Lengths run ahead of the front post's front face, widths from the robot's centreline, heights from the ground.
- Carries the frame from that post, past the right drive wheel, to the front bar.
- Post: 30 mm slotted profile, slot centre 313 mm out, taking M6.
- Front bar: top at height 109 mm, 6.6 mm hole 283 mm ahead and 311 mm out.
- Corner post: 20 mm square, stands on this part, centred over that hole; an M6 screw comes up through the bar into its thread.
- Tyre: outer face 300 mm out. Side panel: inner face 328 mm out.
- Front skin: upright 293 mm ahead; higher up it slopes back at 45°, where length plus height is 499 mm.
- Keep clear: a hand grip 10 to 146 mm ahead, height 186 to 276 mm; a sensor nut of 10 mm radius, 11 mm ahead, height 175 mm.
- Load: the front corner lifted with a jerk, 330 N upward at the bar.
- Outdoors; 20 a year.

Only 28 mm lies between tyre and side panel, and grip and sensor take most of it. That leaves room for a flat plate on edge, so I use 3 mm sheet, 0.5 mm inside the panel, with a window for grip and sensor.

The load turns the plate about the post with 330 N x 283 mm = 93 Nm. Tabs folded onto the post take this with one M6 screw at height 141 mm and two at 324 and 364 mm, so some 200 mm of spread keeps the pull near 470 N.

Below the window a strip 37 mm high remains. If it takes half the shear over about 230 mm, it bends at 28 MPa, low for 5052-H32. The upper arm follows the sloping skin, 3 mm clear of it. A third tab lies flat on the front bar.

Laser cutting and three bends make it from one sheet. The tabs' screw holes are drilled.

The model, in build123d:

```python
"""Right outrigger. x runs forward from the robot's middle, so the front post's front face is x = 205; y runs left from the centreline, so this part lies at negative y; z is the height from the ground."""

import math
from build123d import *

RIGHT = -1
CLEAR = {3: 3.4, 4: 4.5, 5: 5.5, 6: 6.6, 8: 9}  # clearance holes, ISO 273 medium
SKIN = 2
HALF_L, HALF_W = 500, 330
WALL_Y, WALL_X = HALF_W - SKIN, HALF_L - SKIN
CHIN_Z = 207
NOSE = HALF_L + CHIN_Z  # x + z on the 45 degree nose
CORNER_Y = 311
CORNER_BAR = 20
PROFILE = 30
HALF_P = PROFILE / 2
FLOOR_Z = 89
RAIL_Y = WALL_Y - HALF_P
FRONT_POST_X = 190
CORNER_X = WALL_X - CORNER_BAR / 2
OUTRIGGER_T = 3
OUTRIGGER_Y = WALL_Y - 0.5
OUTRIGGER_SCREW_Z = (141, 324, 364)
AXES = {"x": Vector(1, 0, 0), "y": Vector(0, 1, 0), "z": Vector(0, 0, 1)}
CUT = Mode.SUBTRACT


def across(axis, at):
    """The sketch plane square to an axis; its coordinates are the other two, in the order x, y, z."""
    return {"x": Plane.YZ.offset(at), "y": Plane.XZ.offset(-at), "z": Plane.XY.offset(at)}[axis]


def rounds(axis, centres, d, start, end, mode=Mode.ADD):
    """Extrudes a pattern of circles along an axis."""
    with BuildSketch(across(axis, start)) as circles:
        with Locations(*centres):
            Circle(d / 2)
    extrude(circles.sketch, end - start, dir=AXES[axis], mode=mode)


def holes(axis, centres, d, start=-600, end=600):
    rounds(axis, centres, d, start, end, CUT)


def on(axis, at, corners):
    """Lays an outline on the plane square to an axis."""
    return [across(axis, at).from_local_coords(c) for c in corners]


def band(axis, a, b, start, end):
    """The flat that the line a-b sweeps along an axis."""
    return on(axis, start, [a, b]) + on(axis, end, [b, a])


def sheet_metal(t, into, *outlines):
    """Folded sheet. Each outline is a flat, drawn to its sharp corners on one face of the sheet, and is joined to an earlier one
    by a bend of inside radius t where the two share a line. The metal lies toward 'into' from the first flat."""
    flats = [[Vector(p) for p in outline] for outline in outlines]
    sides = [list(zip(f, f[1:] + f[:1])) for f in flats]
    runs = [[(b - a).normalized() for a, b in s] for s in sides]
    normals = [sum((a.cross(b) for a, b in s), Vector()).normalized() for s in sides]
    inward = [[n.cross(r) for r in run] for n, run in zip(normals, runs)]
    setback, metal, bends = [[0] * len(f) for f in flats], [Vector(into).normalized()], []
    for j in range(1, len(flats)):
        i, m, n = next((i, m, n) for i in range(j) for m, (a, b) in enumerate(sides[i]) for n, ends in enumerate(sides[j])
                       if all((p - a).cross(runs[i][m]).length < 1e-4 for p in ends)
                       and 0 < ((ends[0] + ends[1]) / 2 - a).dot(runs[i][m]) < (b - a).length)
        u, v = inward[i][m], inward[j][n]
        hand = 1 if v.dot(metal[i]) > 0 else -1
        angle, radius = 180 - u.get_angle(v), 2 * t if hand > 0 else t
        setback[i][m] = setback[j][n] = radius * math.tan(math.radians(angle / 2))
        metal.append((u - v * u.dot(v)).normalized() * hand)
        bends.append((i, m, j, n, angle, metal[i] * (hand * radius)))
    flats = [[p + r[k] * (s[k - 1] / r[k].dot(w[k - 1])) + r[k - 1] * (s[k] / r[k - 1].dot(w[k])) for k, p in enumerate(f)]
             for f, r, w, s in zip(flats, runs, inward, setback)]
    solids = [Solid.extrude(Face(Wire.make_polygon(f)), way * t) for f, way in zip(flats, metal)]
    for i, m, j, n, angle, to_centre in bends:
        start, run = flats[i][m], runs[i][m]
        marks = sorted((f[(k + e) % len(f)] - start).dot(run) for f, k in ((flats[i], m), (flats[j], n)) for e in (0, 1))
        a, b = start + run * marks[1], start + run * marks[2]
        section = Face(Wire.make_polygon([a, b, b + metal[i] * t, a + metal[i] * t]))
        solids.append(Solid.revolve(section, angle, Axis(a + to_centre, to_centre.cross(inward[i][m]))))
    add(solids)


s = RIGHT

x0, x1, z0, y, inner = FRONT_POST_X + HALF_P, WALL_X - 2, FLOOR_Z + CORNER_BAR, s * OUTRIGGER_Y, s * (RAIL_Y - HALF_P + 2)
low, high, toe, slope, window = (123, 160), (310, 378), x1 - 26, NOSE - 7, NOSE - 65
outline = [(x1, z0), (x1, slope - x1), (372, slope - 372), (x0 + 12, high[1]), (x0, high[1]), (x0, high[0]), (x0 + 12, high[0]), (358, window - 358),
           (435, window - 435), (435, low[1]), (x0, low[1]), (x0, low[0]), (toe, low[0]), (toe, z0)]
with BuildPart() as p:
    sheet_metal(OUTRIGGER_T, (0, -s, 0), on("y", y, outline), *[band("z", (x0, y), (x0, inner), *z) for z in (low, high)], band("x", (y, z0), (inner, z0), toe, x1))
    holes("x", [(s * RAIL_Y, z) for z in OUTRIGGER_SCREW_Z], CLEAR[6], x0, x0 + OUTRIGGER_T)
    holes("z", [(CORNER_X, s * CORNER_Y)], CLEAR[6], z0, z0 + OUTRIGGER_T)

result = p.part
```
